A drone's sloping top cover has an opening over accessory sockets on one side. A captive closure must keep jets of rain out and open with a fingernail.

Coordinates lie in the cover's surface: seen from above with the tail at the top, x runs to the left from the middle line and y toward the tail.

- The cover is 1.8 mm thick. A well 0.8 mm deep has corners (23, 38.2), (45.5, 25.2), (45.5, −29) and (23, −16), radius 4; its floor is 0.3 mm wider all round and its sides lean outward.
- The opening in the well's floor has corners (25.5, 32.7), (43, 22.6), (43, −13.5) and (25.5, −13.5), radius 1.5.
- A 3 mm hole at (38.5, −19) is free for keeping the closure on the aircraft.
- It is lifted at the rear edge.
- Outdoor use: sun, rain, frost.
- 600 a year.

The closure must seal, bend and stay attached, so one piece of moulded silicone does all three without a separate hinge.

A 1.4 mm plate fills the well and stands 0.6 mm proud, with a raised strip on top. Under it runs a hollow lip, 0.25 mm larger than the opening on each side, which seals by squeeze. The well's floor is 1 mm thick, so the lip is straight for 1 mm. It then swells into a barb 0.5 mm beyond the opening's edge and tapers to find its way in.

At the front a 3.25 mm stud fills the 3 mm hole. Its 4.8 mm head, also tapered, holds the open flap on the cover. The rubber between stud and lip is the hinge.

A recess 0.7 mm deep under the rear edge lets a nail in. Barb and stud are undercuts, but silicone strips off the tool, so it needs no slides.

CAD program (CadQuery, mm):

```python
"""Left port flap. Its x runs against the brief's, so the flap lies at negative x; its z counts up from the well's floor."""

import cadquery as cq

WALL = 1.8
SEAL_SQUEEZE = 0.25  # a side on the lip, on the diameter of the stud
FLAP, FLAP_R = [(23, -16), (45.5, -29), (45.5, 24), (23, 37)], 4
FLAP_STRIP, FLAP_STRIP_R = [(24.5, -9.5), (31.5, -12.5), (31.5, 24.5), (24.5, 27.5)], 1
FLAP_T, FLAP_SINK, FLAP_LEDGE, FLAP_BARB = 1.4, 0.8, 2.5, 0.5
PORT = [FLAP[0], (FLAP[1][0], FLAP[0][1]), *FLAP[2:]]  # the opening ends short of the flap's anchored corner
FLAP_ANCHOR, ANCHOR_D, ANCHOR_HEAD = (38.5, -19), 3, 4.8
NAIL_GRIP = [(30, 34), (41, 27.6), (40, 25.2), (29, 31.6)]
NAIL_GRIP_H = 0.7


def prism(points, radius, z0, z1, taper=0, inset=0):
    """Extrudes a rounded outline from z0 to z1; its sides lean in by the taper."""
    wire = cq.Wire.makePolygon([cq.Vector(x, y, z0) for x, y in points], close=True)
    wire = wire.fillet2D(radius, wire.Vertices())
    if inset:
        wire = wire.offset2D(-inset)[0]
    return cq.Workplane("XY", origin=(0, 0, z0)).add(wire).toPending().extrude(z1 - z0, taper=taper)


def peg(place, d, z0, z1, taper=0):
    """A round boss, d across at z0, that narrows toward z1 by the taper."""
    return cq.Workplane("XY", origin=(*place, z0)).circle(d / 2).extrude(z1 - z0, taper=taper)


def make_right_port_flap():
    through = FLAP_SINK - WALL
    nail_grip = cq.Workplane("XY").polyline(NAIL_GRIP).close().extrude(NAIL_GRIP_H)
    return (
        prism(FLAP, FLAP_R, 0, FLAP_T, 30)
        .union(prism(FLAP_STRIP, FLAP_STRIP_R, FLAP_T, FLAP_T + 0.6, 30))
        .cut(nail_grip)
        # sealing lip with a barb
        .union(prism(PORT, FLAP_R, 0, through, inset=FLAP_LEDGE - SEAL_SQUEEZE))
        .union(prism(PORT, FLAP_R, through, through - 1, 40, FLAP_LEDGE - FLAP_BARB))
        .cut(prism(PORT, FLAP_R, 0, through - 1, inset=FLAP_LEDGE + 1.2))
        # the open flap hangs on this stud
        .union(peg(FLAP_ANCHOR, ANCHOR_D + SEAL_SQUEEZE, 0, through))
        .union(peg(FLAP_ANCHOR, ANCHOR_HEAD, through, through - 2, 30))
    )


result = make_right_port_flap().mirror("YZ")
```
